Hair and grit must be kept out of the two-stage gear case that drives a floor robot's brush roller at 1,300 rpm, and the part that closes it, 100,000 a year, also carries the outer ends of two shafts. With the roller's axis as origin, x forward, y up and depth measured from the case's mounting face, the case's open rim lies at 14 mm and follows arcs of 14, 19.2 and 14 mm radius about the shafts at (0, 0), (17.4, 7.0) and (35.8, 14.5), with screw bosses 5.2 mm across for 2.2 mm screws at (9.8, 25.8), (49.9, 20.2) and (−15.2, 0). The first shaft is a turning acetal journal of 3.2 mm that ends at 16.4 and bears 9 N when the roller stalls, the second a fixed 3 mm pin that ends at 16.5 and bears 18 N, the third ends inside the case, and the chassis begins at 18.8.

Two shaft ends reach past the case's rim, so a plain cover is not enough. I make a 2 mm plate with the case's outline and two round bosses, 6.6 mm across and 2 mm high, over those shafts. Their tops come to 18 mm, which leaves 0.8 mm to the chassis.

The bores are blind, with 1.2 mm of floor, so no hair can creep in along a shaft. The turning journal gets a 3.4 mm bore, 0.1 mm of play all round. The still pin gets 3.05 mm. At stall the pin presses with 18 N on about 3 × 2 mm, or 3 MPa.

Glass-filled nylon, injection moulded, keeps the shaft centres in place under that load. Its glass may wear the acetal journal, so that bore's life has to be tested. Three 2.5 mm holes take the screws.

CAD program (FreeCAD, mm):

```python
"""Brush gear lid."""

import math

import FreeCAD as App
import Part
from FreeCAD import Vector

BIG, SMALL = 2.9, 2.2  # thread-forming screws
CLEAR = {BIG: 3.2, SMALL: 2.5}
LID_T = 2
BOSS_D = 5.2
BRUSH_STAGES, BRUSH_TILT, BRUSH_DEPTH, BRUSH_RADII = [(0.8, 27, 20), (0.6, 54, 12)], 22, 14, (14, 19.2, 14)
BRUSH_LID_SCREWS = [(9.8, 25.8), (49.9, 20.2), (-15.2, 0)]


def polar(r, angle, x=0, y=0):
    return x + r * math.cos(math.radians(angle)), y + r * math.sin(math.radians(angle))


def shafts(stages, tilt):
    """Centres of a straight gear train, from its output to its motor."""
    return [polar(sum(m * (a + b) / 2 for m, a, b in stages[:k]), tilt) for k in range(len(stages) + 1)]


BRUSH_SHAFTS = shafts(BRUSH_STAGES, BRUSH_TILT)


def hull(*circles):
    """The outline that a belt takes round a row of circles (x, y, r)."""
    tour = circles + circles[-2::-1]  # out along one side and back along the other
    angles = []
    for (x0, y0, r0), (x1, y1, r1) in zip(tour, tour[1:]):
        way = math.degrees(math.atan2(y1 - y0, x1 - x0))
        spread = math.degrees(math.acos((r0 - r1) / math.hypot(x1 - x0, y1 - y0)))
        angles.append(way - spread)

    edges = []
    for i, angle in enumerate(angles):
        (x0, y0, r0), (x1, y1, r1) = tour[i], tour[i + 1]
        turn = (angles[(i + 1) % len(angles)] - angle) % 360
        start = Vector(*polar(r0, angle, x0, y0), 0)
        a, b, c = [Vector(*polar(r1, angle + t, x1, y1), 0) for t in (0, turn / 2, turn)]
        edges += [Part.LineSegment(start, a).toShape(), Part.Arc(a, b, c).toShape()]
    return Part.Face(Part.Wire(edges))


def lathe(points, x=0, y=0):
    """Revolves an outline (r, z) about the upright axis through x, y."""
    outline = Part.makePolygon([Vector(x + r, y, z) for r, z in points + points[:1]])
    return Part.Face(outline).revolve(Vector(x, y, 0), Vector(0, 0, 1), 360)


def bore(d, places, start, end):
    return [Part.makeCylinder(d / 2, end - start, Vector(x, y, start)) for x, y in places]


def seat(d, start, end, x=0, y=0, lead=0.3):
    """The room of a bore, with a lead-in chamfer at its mouth."""
    way = math.copysign(1, end - start)
    return lathe([(0, start - way), (d / 2 + lead, start - way), (d / 2 + lead, start), (d / 2, start + way * lead), (d / 2, end), (0, end)], x, y)


def brush_case():
    return hull(*[(x, y, r) for (x, y), r in zip(BRUSH_SHAFTS, BRUSH_RADII)])


top = BRUSH_DEPTH + LID_T

lid = brush_case().extrude(Vector(0, 0, LID_T))
lid.translate(Vector(0, 0, BRUSH_DEPTH))
lid = lid.multiFuse(bore(BOSS_D, BRUSH_LID_SCREWS, BRUSH_DEPTH, top)).removeSplitter()

pads = [Part.makeCone(6.6 / 2, 6.6 / 2 - 2 * math.tan(math.radians(3)), 2, Vector(x, y, top)) for x, y in BRUSH_SHAFTS[:2]]
lid = lid.multiFuse(pads).removeSplitter()

for d, (x, y) in zip((3.4, 3.05), BRUSH_SHAFTS):
    lid = lid.cut(seat(d, BRUSH_DEPTH, top + 0.8, x, y))
for hole in bore(CLEAR[SMALL], BRUSH_LID_SCREWS, BRUSH_DEPTH - 1, top + 1):
    lid = lid.cut(hole)

result = lid
Part.show(result)
```
